This part guides one edge of the toothed belt that bends a robot's wrist.

The belt runs on a pulley at the end of a reducer's input shaft. The pulley has a rim on its outer side; its inner side is open, because the teeth are cut from there.

- Shaft 10 mm, with a shoulder of 16 mm diameter. A screw and washer at the shaft's end press the pulley toward it.
- The pulley's inner face must stand 1 mm from the shoulder, or the belt is out of line.
- A key 3 mm wide, its top 6.2 mm from the axis, runs through this 1 mm space.
- Pulley 41.8 mm across its tooth tops; the belt's back stands 1.7 mm higher.
- The reducer's face lies 3 mm behind the shoulder.
- 2,000 rpm, reversing; 600 a year.

The 1 mm space between shoulder and pulley is the natural place for a rim: a disc put there is clamped by the pulley's own screw and needs none itself.

It is laser cut from 1 mm mild steel. The sheet's thickness also sets the pulley's place, so the blank must be flat and free of burrs; it is tumbled before zinc plating.

The outside is 45.8 mm, 2 mm above the tooth tops all round and 0.3 mm above the belt's back.

The bore is 10.2 mm, with a notch 3.4 mm wide that reaches 6.6 mm from the axis. The key passes through with 0.2 mm to spare on each side. The notch also makes the rim turn with the pulley, should the clamping ever slacken.

The shoulder grips a band 2.9 mm wide round the bore, enough for a disc that only steers the belt.

CAD program (FreeCAD, mm):

```python
"""J5 pulley rim."""

import math
import FreeCAD as App
import Part
from FreeCAD import Vector

BELT_PITCH = 5
PITCH_LINE = 0.57
J5_TEETH = (18, 27)
RIM_SHEET = 1
WRIST_SHAFT = 10
WRIST_KEY = 3


def pulley_radius(teeth):
    return teeth * BELT_PITCH / math.tau - PITCH_LINE


def key_top(shaft, key):
    """The height of a DIN 6885 key over the axis."""
    return shaft / 2 + 0.4 * key


teeth = J5_TEETH[1]

bore = Part.makeCylinder(WRIST_SHAFT / 2 + 0.1, RIM_SHEET)
key_width = WRIST_KEY + 0.4
keyway = Part.makeBox(
    key_top(WRIST_SHAFT, WRIST_KEY) + 0.4, key_width, RIM_SHEET, Vector(0, -key_width / 2, 0)
)

rim = Part.makeCylinder(pulley_radius(teeth) + 2, RIM_SHEET)
result = rim.cut(bore).cut(keyway).removeSplitter()
Part.show(result)
```
